Job: turn a drive's torque into the push and pull of a rod that tilts a robot's forearm. Positions are from the shoulder axis and the arm's middle plane, all to the left.

The drive's turning case meets you at 163 mm: pilot 345 mm, sixteen M12 on a 370 mm circle. On your inner side, from 76 mm, sits a bearing 200 × 250 × 24 mm on the arm's spigot; the drives already fix arm and crank sideways. The rod's pin, 75 mm thick, stands 400 mm behind the axis. The rod's middle plane is at 130 mm, its eye starts at 92 mm, and it swings close past your rim.

Two aluminium stop slugs, 25 × 50 mm with M8 studs, go at radius 228 mm, 177 mm out, at 170° and −114° from forward. They meet two blocks on the turret, which reach in to 167 mm from a cheek whose inner face is at 195 mm; the rim must turn clear of the blocks, and the lugs with their slugs clear of the cheek.

Peak torque is 17.5 kN m and peak rod force 100 kN. 400 a year.

The rod pulls well outside the pin's support, so the lever is twisted as well as bent. That shapes the casting: a deep rim with a lever that grows inward into a ribbed channel, ending in a boss 132 mm across and 80 mm long. The length gives the pressed pin a firm hold.

Ductile iron, sand-cast, suits this mix of disc, rib and lugs at 400 a year and takes the reversing load. Faces carry 3 mm of stock, and the free sides have draft.

The 345 mm pilot and the bearing's seat are ground in line, since drive and bearing share the axis. The seat is 25.5 mm deep for a ring 24 mm wide and has 0.04 mm of play, so the ring floats and cannot fight the drives.

Two flats on the rim let the rod pass at full reach. Two lugs carry the stop slugs on tapped seats. A radial slot takes the drive's dowel, so the pilot alone does the centring.

The model, in CadQuery:

```python
"""Crank."""

import math
import cadquery as cq

CRANK = 400
RANGES = {"J3": (-121, 90)}  # J3 from level
FOLD = 64  # the controller keeps J2 + J3 within this each way, which gives the reach
OVERRUN = 1  # the stops are met this many degrees beyond each limit
STOCK, DRAFT, LEAD = 3, 1.5, 0.8  # machining stock on castings, draft, lead-in chamfer
PLAY = 0.04
PITCH = {8: 1.25, 12: 1.75}
DOWELS = {12: 30}  # ISO 2338: length by diameter
DOWEL_FLOAT = 1  # each way along a slot
CASE_Y = 163
CASE_PILOT = 345
CASE_SCREW_R = 185
CASE_SCREWS = 16
DISC_R = 244
CRANK_Y, CRANK_BOSS, CRANK_BOSS_R = 76, (5, 85), 66
ROD_Y = 130
ROD_KNEE = 380
ROD_KINK = -118
ROD_DEPTH = 118
ROD_T = 52
CRANK_BEARING = (200, 250, 24)


def side(y, way, x=0, z=0):
    return cq.Location(cq.Plane((x, y, z), (1, 0, 0), (0, way, 0)))


def shifted(at, x=0, y=0, z=0, turn=0):
    return at * cq.Location((x, y, z), (0, 0, 1), turn)


def polar(r, angle):
    return r * math.cos(math.radians(angle)), r * math.sin(math.radians(angle))


def ring(at, r, angles):
    return [shifted(at, *polar(r, a)) for a in angles]


def outline(points):
    """A polygon of (x, y) or (x, y, corner radius)."""
    sketch = cq.Sketch().polygon([p[:2] for p in (*points, points[0])])
    for x, y, *r in points:
        if r:
            sketch = sketch.reset().vertices(cq.NearestToPointSelector((x, y, 0))).fillet(r[0])
    return sketch.reset()


def oblong(x0, x1, y0, y1, *r):
    return outline([(x0, y0, *r), (x1, y0, *r), (x1, y1, *r), (x0, y1, *r)])


def raised(sketch, at, height, draft=0, edge=0):
    """A sketch drawn out from a plane, with draft and a rounded far edge."""
    body = cq.Workplane("XY").placeSketch(sketch).extrude(height, taper=draft)
    if edge:
        body = body.faces(">Z" if height > 0 else "<Z").edges().fillet(edge)
    return body.val().moved(at)


def across(sketch, y0, y1, draft=0, edge=0):
    """A side view (x, z) drawn out from y0 to y1."""
    return raised(sketch, side(y0, -1), y0 - y1, draft, edge)


def spun(points, at):
    """A half section (r, z) revolved about the plane's z."""
    return cq.Workplane("XZ").placeSketch(outline(points)).revolve(360, (0, 0, 0), (0, 1, 0)).val().moved(at)


def seat(at, d, inner, height=STOCK, mouth=0):
    """A milled ring; at: its floor"""
    r, i, top = d / 2, inner / 2, height + 0.5
    wall = [(r, mouth - LEAD), (r + LEAD, mouth), (r, mouth)] if mouth else []
    return spun([(i, 0), (r, 0), *wall, (r, top), (i, top)], at)


def flat(at, length, width, height=STOCK, radius=10):
    """A milled pad or pocket; at: its floor"""
    return raised(oblong(-length / 2, length / 2, -width / 2, width / 2, radius), at, height + 0.5)


def drilled(at, d, depth):
    """A drilled hole; at: its mouth"""
    return spun([(0, 0), (d / 2, 0), (d / 2, -depth), (0, -depth - 0.3 * d)], at)


def tapped(places, size, depth):
    d = round(size - PITCH[size] + 0.01, 1)
    full = depth + 2 * PITCH[size]
    section = [(0, 0), (size / 2, 0), (size / 2, -depth), (d / 2, -depth), (d / 2, -full), (0, -full - 0.3 * d)]
    return [spun(section, p) for p in places]


def dowel_slot(face, r, d, angle=0):
    """The radial slot for a reducer's dowel, which clocks the flange and leaves the centring to the pilot"""
    depth = DOWELS[d] / 2 + 1
    return flat(shifted(shifted(face, turn=angle), r, 0, -depth), d + 2 * DOWEL_FLOAT, d + PLAY, depth, d / 2 - 1)


def witness(at):
    """One of the two dimples that line up at an axis's zero"""
    return drilled(shifted(at, z=1), 3, 2.5)


SLUG_L = 50
SLUG_THREAD = 8
SLUG_STUD = 12
SLUG_R, SLUG_Y, SLUG_ANGLE = 228, 180, 15  # the angle from the middle of a slug to the middle of its block on the turret


def slug_foot(angle, sense):
    """From the shoulder's axis, where a slug stands that has its middle at this angle; x points outward, z along the circle."""
    return cq.Location((0, 0, 0), (0, 1, 0), -angle) * cq.Location((SLUG_R, 0, -sense * SLUG_L / 2))


J3_LUGS = (-8, 33)


def cheek_rim(r, angle, y):
    x, z = polar(r, angle)
    return cq.Location(cq.Plane((x, y, z), (-z, 0, x), (x, 0, z)))


CRANK_PIN_D, CRANK_SEAT_L, COLLAR_ROOT = 75, CRANK_BOSS[1] - CRANK_BOSS[0], 3  # the radius on both sides of the pin's collar
ROD_LEG = FOLD + 2 * OVERRUN + math.degrees(math.atan2(ROD_KINK, ROD_KNEE))  # the lean of the rod's lower leg against the crank at full reach
CRANK_FLATS = [(CRANK * math.cos(math.radians(ROD_LEG)) - ROD_DEPTH / 2 - 5, 180 - ROD_LEG), (214, 103)]  # on the rim, where the rod's two legs then lie
CRANK_LUGS = {s: slug_foot(lug - limit - s * (OVERRUN + SLUG_ANGLE), s) for s, lug, limit in zip((1, -1), J3_LUGS, RANGES["J3"][::-1])}
CRANK_SLUGS = [
    lug * cq.Location((0, SLUG_Y - 3, 0), (1, 0, 0), -s * DRAFT) * cq.Location(cq.Plane((0, 0, 0), (1, 0, 0), (0, 0, s)))
    for s, lug in CRANK_LUGS.items()
]
CRANK_LUG_TOPS = [lug * side(SLUG_Y + 10, 1, -1, -s * 30) for s, lug in CRANK_LUGS.items()]
CRANK_BORE = CRANK_BEARING[2] + 1.5  # the bearing's outer ring floats, as both reducers locate their links
CRANK_TOOLING = (45, 128, 255, 300, 345)

# the casting
top, floor = CASE_Y + STOCK, CRANK_Y + CRANK_BORE
disc = spun(
    [
        (0, floor + 8), (114, floor + 8, 5), (117, floor - STOCK), (121, floor - STOCK), (122, CRANK_Y),
        (DISC_R + 2, CRANK_Y), (DISC_R + 0.5, 128), (DISC_R - 3, 130), (DISC_R - 4, CASE_Y - 3, 4),
        (205, CASE_Y - 3), (203, top), (170, top), (168, CASE_Y - 35, 2), (0, CASE_Y - 35),
    ],
    side(0, 1),
)
lever = outline([(-200, 106), (-282, 57, 30), (-CRANK - 62, 57, 50), (-CRANK - 62, -54, 50), (-200, -112)])  # its top is cut back for the leaning arm
body = (
    cq.Workplane(obj=disc)
    .union(across(lever, CRANK_Y, CRANK_BOSS[1] - 2, DRAFT))
    .union(across(outline([(-206, 92, 10), (-322, 42, 24), (-322, -80, 24), (-206, -106, 10)]), CRANK_Y, 124, 4, 5))
    .union(across(outline([(-270, 54), (-CRANK, 54), (-CRANK, -58, 10), (-350, -76, 20), (-270, -93)]), CRANK_Y, CRANK_BOSS[1], 4, 3))
    # rib that takes the rod's offset
    .union(across(outline([(-196, -12, 16), (-340, 52, 40), (-CRANK - 30, 52, 40), (-CRANK - 30, -56, 40), (-196, -106, 24)]), CRANK_Y, CRANK_BOSS[0] + 2, 3, 8))
    # hollowed to a channel
    .cut(across(outline([(-216, -26, 14), (-326, 10, 14), (-326, -36, 14), (-216, -72, 14)]), CRANK_BOSS[0], CRANK_Y - 6, 6, 5))
)

# for the J3 slugs
foot = (SLUG_Y - 3 - CRANK_Y) * math.tan(math.radians(DRAFT))
for s, lug in CRANK_LUGS.items():
    body = body.union(across(oblong(-18, 16, *sorted((-s * 62, s * foot)), 5), CRANK_Y, SLUG_Y + 10 + STOCK, DRAFT).moved(lug))

for x, angle in CRANK_FLATS:
    body = body.cut(raised(oblong(x, 420, -280, 280), shifted(side(ROD_Y - ROD_T / 2 - 4, -1), turn=angle), -80, -DRAFT))

boss = spun(
    [
        (22, CRANK_BOSS[0] - STOCK), (CRANK_BOSS_R - 2, CRANK_BOSS[0] - STOCK, 6), (CRANK_BOSS_R, CRANK_Y),
        (CRANK_BOSS_R - 1, CRANK_BOSS[1] + STOCK), (21, CRANK_BOSS[1] + STOCK), (20, CRANK_Y),
    ],
    side(0, 1, -CRANK),
)
core = cq.Workplane("XZ", origin=(-CRANK, -10, 0)).circle(CRANK_PIN_D / 2 - STOCK).extrude(-125)
body = body.union(boss).cut(core)

CRANK_CUTS = [
    dowel_slot(side(CASE_Y, 1), CASE_SCREW_R, 12, 180 / CASE_SCREWS),
    # for the reducer
    seat(side(CASE_Y, 1), 416, 330),
    seat(side(CASE_Y - 32, 1), CASE_PILOT, 310, 32, 32),
    # for the pin
    seat(side(CRANK_BOSS[1] - COLLAR_ROOT - 1, 1, -CRANK), CRANK_PIN_D + 2 * COLLAR_ROOT + 2, 44, COLLAR_ROOT + 1),
    seat(side(CRANK_BOSS[1], 1, -CRANK), 2 * CRANK_BOSS_R + 12, 30),
    seat(side(CRANK_BOSS[1] + 1, -1, -CRANK), CRANK_PIN_D, 20, CRANK_SEAT_L + 1, CRANK_SEAT_L + 1),
    seat(side(CRANK_BOSS[0], -1, -CRANK), 2 * CRANK_BOSS_R, 40),
    # for the bearing
    seat(side(CRANK_Y + CRANK_BORE, -1), CRANK_BEARING[1] + PLAY, 208, CRANK_BORE, CRANK_BORE),
    flat(shifted(shifted(side(CRANK_Y + 2, -1), turn=-38), 228), 48, 6, 2, 2.9),
    *[flat(p, 36, 68, STOCK, 5) for p in CRANK_LUG_TOPS],
]
for cut in CRANK_CUTS:
    body = body.cut(cut)

CRANK_HOLES = [
    *tapped(CRANK_SLUGS, SLUG_THREAD, SLUG_STUD + 2),
    witness(cheek_rim(DISC_R - 4, J3_LUGS[0], 148)),
    *tapped(ring(side(CASE_Y, 1), CASE_SCREW_R, [360 * k / CASE_SCREWS for k in range(CASE_SCREWS)]), 12, 24),
    # for the dogs of optional limit switches
    *tapped(ring(side(CRANK_Y, -1), 226, [a for a in range(0, 360, 15) if a not in (105, 165, 180, 195, *CRANK_TOOLING)]), 8, 14),
    # holes that hold a casting on the mill
    *[drilled(p, 8, CASE_Y - CRANK_Y) for p in ring(side(CASE_Y - 3, 1), 226, [-a for a in CRANK_TOOLING])],
    drilled(side(100, 1, -272, 44), 8, 100 - CRANK_Y),
]

result = body.cut(cq.Compound.makeCompound(CRANK_HOLES))
```
